The flap of a small aircraft needs its outer skin. Take the hinge axis, at the middle of the flap's length, as the datum.

The flap is 495 mm long. Its nose is round about the axis with a radius of 24.6 mm. Flat upper and lower faces run from there and close at 23.5 degrees, 115 mm behind the axis. Ribs inside support it.

Four fixed hinges, 5 mm wide and 7 mm high, enter the nose at 69.3 and 242.7 mm either side of the middle. With the flap at rest they point forward, 15.5 degrees above the line of the lower face. The flap turns 10 degrees up and 35 down.

A 3 mm thick horn comes out of the lower face at the middle, from 5 to 27 mm behind the axis, and brings up to 3.2 N m. Keep it light; it flies in damp air. Two per aircraft, ten a year.

One sheet can make the whole flap: lower face, nose, upper face. I cut it by laser from 0.6 mm plywood in the flat, with all slots, and bend it hot over a form. The nose's radius is forty times the thickness. The two edges are glued together behind, in a trailing edge 1.4 mm thick, and paint seals the wood.

Closed like this it is a stiff tube of about 3,900 mm². The full 3.2 N m makes only 3,200 / (2 × 3,900 × 0.6) = 0.7 MPa between the slots.

Each hinge slot is 5.6 mm wide, 0.3 mm clear on both sides. It opens the nose from 35 degrees below the lower face's line to 45 above. At full travel the hinge, itself about 16 degrees high at that radius, keeps 7 degrees free at one end and 11 at the other. The horn's slot is 3.2 × 22.2 mm.

CAD program (build123d, mm):

```python
"""Flap skin."""

import math
from build123d import *
from build123d.topology import SkipClean

RIB_T = 2
SKIN = 0.6
SLOT_PLAY = 0.2
CHORD = 540
EDGE_T = 1.4
FLAT_FROM = 64
WING_ARCS = [(300, 8.5), (50, 14), (11, 113), (60, 14), (200, 18), (650, 16.5), (1400, 4)]  # radius, angle
ARC_LAND = 1  # flat between two rolled arcs
REFLEX = 15.5
BACK_SLOPE = sum(angle for _, angle in WING_ARCS) - 180
WEDGE = BACK_SLOPE + REFLEX
FLAP, AILERON = (325, 820), (1050, 1408)  # from, to along the span
HINGE_Y = 423
HINGE_W = 5
HINGE_PLAY = 0.3
HINGE_SLOTS = {FLAP: (-35, 45), AILERON: (-30, 50)}  # degrees of the nose that are open for a hinge
INNER_HINGE = 0.14  # of the surface's length, from its middle
HORN_T = 3
HORN_SLOT = (5, 27)


def heading_of(degrees):
    return Vector(math.cos(math.radians(degrees)), math.sin(math.radians(degrees)))


def strip_side(start, heading, steps, inset=0.0):
    """Lines and arcs of a strip that turns right. A step is a length, or (radius, angle); inset is measured inward."""
    edges, point = [], Vector(start) + heading_of(heading - 90) * inset
    for step in steps:
        if isinstance(step, tuple):
            radius, angle = step[0] - inset, step[1]
            centre = point + heading_of(heading - 90) * radius
            middle, end = (centre + heading_of(heading + 90 - angle * part) * radius for part in (0.5, 1))
            edges.append(Edge.make_three_point_arc(point, middle, end))
            heading -= angle
        else:
            end = point + heading_of(heading) * step
            edges.append(Edge.make_line(point, end))
        point = end
    return edges


def strip_section(start, heading, steps, thickness):
    """The strip's own cross-section."""
    outer, inner = strip_side(start, heading, steps), strip_side(start, heading, steps, thickness)
    return Face(Wire([*outer, Edge.make_line(outer[-1] @ 1, inner[-1] @ 1), *inner, Edge.make_line(inner[0] @ 0, outer[0] @ 0)]))


WING_NOSE = [step for arc in WING_ARCS for step in (arc, ARC_LAND)][:-1]
WING_CREST = strip_side((FLAT_FROM, 0), 180, WING_NOSE)[-1] @ 1
EDGE_UNDER = Vector(CHORD, WING_CREST.Y - (CHORD - WING_CREST.X) * math.tan(math.radians(BACK_SLOPE)) - EDGE_T)
WEDGE_TIP = EDGE_UNDER + heading_of(REFLEX) * (EDGE_T * math.cos(math.radians(BACK_SLOPE)) / math.sin(math.radians(WEDGE)))
WEDGE_AXIS = heading_of(REFLEX - WEDGE / 2)
HINGE_FROM_TIP = (WEDGE_TIP.X - HINGE_Y) / WEDGE_AXIS.X
HINGE_Z, HINGE_R = WEDGE_TIP.Y - HINGE_FROM_TIP * WEDGE_AXIS.Y, HINGE_FROM_TIP * math.sin(math.radians(WEDGE / 2))
SURFACE_CHORD = (EDGE_UNDER - Vector(HINGE_Y, HINGE_Z)).dot(heading_of(REFLEX))


def surface_path(end=SURFACE_CHORD):
    """From the lower trailing edge forward, round the nose and back along the upper face, for flaps and ailerons, which lie on their underside and whose nose is round about the hinge."""
    return (end, -HINGE_R), 180, [end, (HINGE_R, 180 + WEDGE), end]


def hinges_of(surface):
    length = surface[1] - surface[0]
    outer = length / 2 - RIB_T - HINGE_PLAY - HINGE_W / 2
    return [-outer, -INNER_HINGE * length, INNER_HINGE * length, outer]


surface = FLAP

half = (surface[1] - surface[0]) / 2
stations = [-half, *(x + way * (HINGE_W / 2 + HINGE_PLAY) for x in hinges_of(surface) for way in (-1, 1)), half]
with BuildPart() as skin, SkipClean():
    for k, (start, end) in enumerate(zip(stations, stations[1:])):  # every second length is slotted for a hinge
        with BuildSketch(Plane.YZ.offset(start)):
            add(strip_section(*surface_path(), SKIN))
            if k % 2:
                Polygon((0, 0), *[tuple(heading_of(180 - angle) * 2 * HINGE_R)[:2] for angle in HINGE_SLOTS[surface][::-1]], align=None, mode=Mode.SUBTRACT)
        extrude(amount=end - start, dir=(1, 0, 0), clean=False)
    with BuildSketch(Plane.XY.offset(-HINGE_R)), Locations((0, sum(HORN_SLOT) / 2)):
        Rectangle(HORN_T + SLOT_PLAY, HORN_SLOT[1] - HORN_SLOT[0] + SLOT_PLAY)
    extrude(amount=SKIN, clean=False, mode=Mode.SUBTRACT)

result = skin.part
```
